- Clamps a propeller to its motor and forms the pointed front end, on a twin-motor aeroplane. 6,000 a year.
- Shaft: M5 × 0.8, standing 9 mm out of the propeller's hub.
- Hub: Ø14, with a flat front face.
- Turns at 11,000 rpm; motor torque 0.15 N m, 0.2 at peak. The propeller's drag acts in the tightening direction.
- Propellers are changed at a hire desk, with a plain rod up to Ø2.5 as the only tool.
- Outdoors, in grass and dust.

At 11,000 rpm the nut has to run true, so it is turned from bar, with thread, seat and outside on one axis. Aluminium 6061-T6 keeps the overhung mass small.

To pass 0.2 N m by friction on the hub's face, at a mean radius of 4.75 mm and a coefficient of 0.2, the nut must clamp with about 210 N. Tightening by hand with a short rod gives that easily on an M5 thread.

The thread is 13 mm deep for 9 mm of shaft, so the nut seats on the hub before it bottoms. The base matches the hub at 14 mm. A 7 mm cylinder leads into an ogive of 40 mm radius, which ends in a small flat 26 mm from the base.

The cross hole for the rod is 2.5 mm wide, 18.5 mm up. That leaves 1.5 mm of metal above the tap drill's point. It is drilled while the blank is still a cylinder, because a drill would wander on the curved nose.

The model, in FreeCAD:

```python
"""Spinner nut."""

import math
import FreeCAD as App
import Part
from FreeCAD import Vector

PROP_SHAFT = 5
SPINNER_D, SPINNER_L, SPINNER_BARREL, SPINNER_THREAD, SPINNER_DRILL, TOMMY_D, TOMMY_AT = 14, 26, 7, 13, 14.5, 2.5, 18.5
SPINNER_TIP, SPINNER_CURVE, SPINNER_CORE = 1, 40, 4.2  # radius at the tip, radius of the ogive, tap drill

point = SPINNER_CORE / 2 / math.tan(math.radians(59))
tip = Vector(SPINNER_TIP, 0, SPINNER_L)
shoulder = Vector(SPINNER_D / 2, 0, SPINNER_BARREL)
outline = Part.makePolygon([
    tip,
    Vector(0, 0, SPINNER_L),
    Vector(0, 0, SPINNER_DRILL + point),
    Vector(SPINNER_CORE / 2, 0, SPINNER_DRILL),
    Vector(SPINNER_CORE / 2, 0, SPINNER_THREAD),
    Vector(PROP_SHAFT / 2, 0, SPINNER_THREAD),
    Vector(PROP_SHAFT / 2, 0, 0),
    Vector(SPINNER_D / 2, 0, 0),
    shoulder,
])

# the ogive bulges outwards from the chord between shoulder and tip
chord = tip - shoulder
sagitta = SPINNER_CURVE - math.sqrt(SPINNER_CURVE**2 - (chord.Length / 2)**2)
outward = Vector(chord.z, 0, -chord.x).normalize()
middle = (shoulder + tip) * 0.5 + outward * sagitta
ogive = Part.Arc(shoulder, middle, tip).toShape()

profile = Part.Face(Part.Wire(outline.Edges + [ogive]))
nut = profile.revolve(Vector(0, 0, 0), Vector(0, 0, 1), 360)

tommy_hole = Part.makeCylinder(TOMMY_D / 2, SPINNER_D, Vector(-SPINNER_D / 2, 0, TOMMY_AT), Vector(1, 0, 0))
nut = nut.cut(tommy_hole)

result = nut
Part.show(result)
```
